An angler's forward hand holds a heavy fishing rod here, often wet and gloved, and pulls up with about 180 N while fighting a fish. The sleeve is bonded to a tapered blank, 18.39 mm across at the sleeve's rear end (the datum) and 0.011 mm thinner for each mm towards the tip; it is slid on from the tip. Behind it sits a hard ring with a 34 mm end face, and ahead of it a hard cone with a 42 mm face. The hand needs 125 mm of length. Expect salt water, sun and fish slime, and a yearly need of 300.

A wet hand needs a soft surface that does not soak up water, so the sleeve is closed-cell EVA foam, moulded to shape. It is 142 mm long. The diameter swells from 36 mm to about 43 mm, then falls to 41 mm at the front, so the palm has a bulge to pull against and the end sits just inside the cone's 42 mm face.

Each side carries four raised pads, 27 by 24 mm and 0.8 mm high, staggered by 3 mm up and down. They give the fingers edges to hold. Their sides run straight out, so the two mould halves part without an undercut.

The bore tapers with the blank and has 0.3 mm of play for epoxy. The foam is at least 8.6 mm thick, which keeps it soft under the hand and strong enough to slide on.

The model, in FreeCAD:

```python
"""Front grip."""

import math

import FreeCAD as App
import Part
from FreeCAD import Vector

GLUE = 0.3  # play on the diameter of an epoxied seat
FERRULE_L = 93
NUT_D = 45
BLANK_END = 1476
BLANK_D = 20.5
BLANK_TIP_D = 5.2
TAPER = (BLANK_D - BLANK_TIP_D) / (BLANK_END - FERRULE_L) / 2
REAR_CONE = [(0, 15.5), (11, 20.3, 40), (31, 21)]
REAR_GRIP = [(0, 21), (12, 18.3, 60), (77, 16.4, 900), (143, 16.8)]
BAND = [(0, 17), (2, 19, 3), (15, 19, 3), (17, 17)]
FRONT_GRIP = [(0, 18), (85, 22, 500), (142, 20.5)]
REAR_GRIP_AT = FERRULE_L + REAR_CONE[-1][0]
BAND_AT = REAR_GRIP_AT + REAR_GRIP[-1][0]
FRONT_GRIP_AT = BAND_AT + BAND[-1][0]
PADS, PAD_AT, PAD_PITCH, PAD_STAGGER = 4, 27, 32.5, 3  # raised pads on the front grip
PAD_L, PAD_W, PAD_R, PAD_H = 27, 24, 4, 0.8


def outline(corners):
    """A face through the corners, each rounded to its own radius."""
    points = [Vector(c[0], 0, c[1]) for c in corners]
    edges = []
    start = points[0]
    for i in range(1, len(points)):
        corner = points[i]
        if len(corners[i]) == 3:
            radius = corners[i][2]
            back = (points[i - 1] - corner).normalize()
            ahead = (points[(i + 1) % len(points)] - corner).normalize()
            half = back.getAngle(ahead) / 2
            setback = radius / math.tan(half)
            first = corner + back * setback
            middle = corner + (back + ahead).normalize() * (radius / math.sin(half) - radius)
            last = corner + ahead * setback
            edges.append(Part.LineSegment(start, first).toShape())
            edges.append(Part.Arc(first, middle, last).toShape())
            start = last
        else:
            edges.append(Part.LineSegment(start, corner).toShape())
            start = corner
    edges.append(Part.LineSegment(start, points[0]).toShape())
    return Part.Face(Part.Wire(edges))


def blank_r(x):
    return BLANK_D / 2 - TAPER * (x - FERRULE_L)


def sleeve_on_blank(corners, at, play=GLUE):
    """A round piece of that outline, bored to the blank's taper from the place at."""
    length = corners[-1][0]
    profile = outline([*corners, (length, blank_r(at + length) + play / 2), (0, blank_r(at) + play / 2)])
    return profile.revolve(Vector(0, 0, 0), Vector(1, 0, 0), 360)


core = sleeve_on_blank(FRONT_GRIP, FRONT_GRIP_AT)
proud = sleeve_on_blank([(x, r + PAD_H, *rest) for x, r, *rest in FRONT_GRIP], FRONT_GRIP_AT, play=4)
pads = []
for i in range(PADS):
    x = PAD_AT + i * PAD_PITCH
    z = PAD_STAGGER * (-1) ** i
    pad = Part.makeBox(PAD_L, 2 * NUT_D, PAD_W, Vector(x - PAD_L / 2, -NUT_D, z - PAD_W / 2))
    upright = [e for e in pad.Edges if abs(e.tangentAt(e.FirstParameter).y) > 0.9]
    pads.append(pad.makeFillet(PAD_R, upright).common(proud))
grip = core.fuse(pads).removeSplitter()

result = grip
Part.show(result)
```
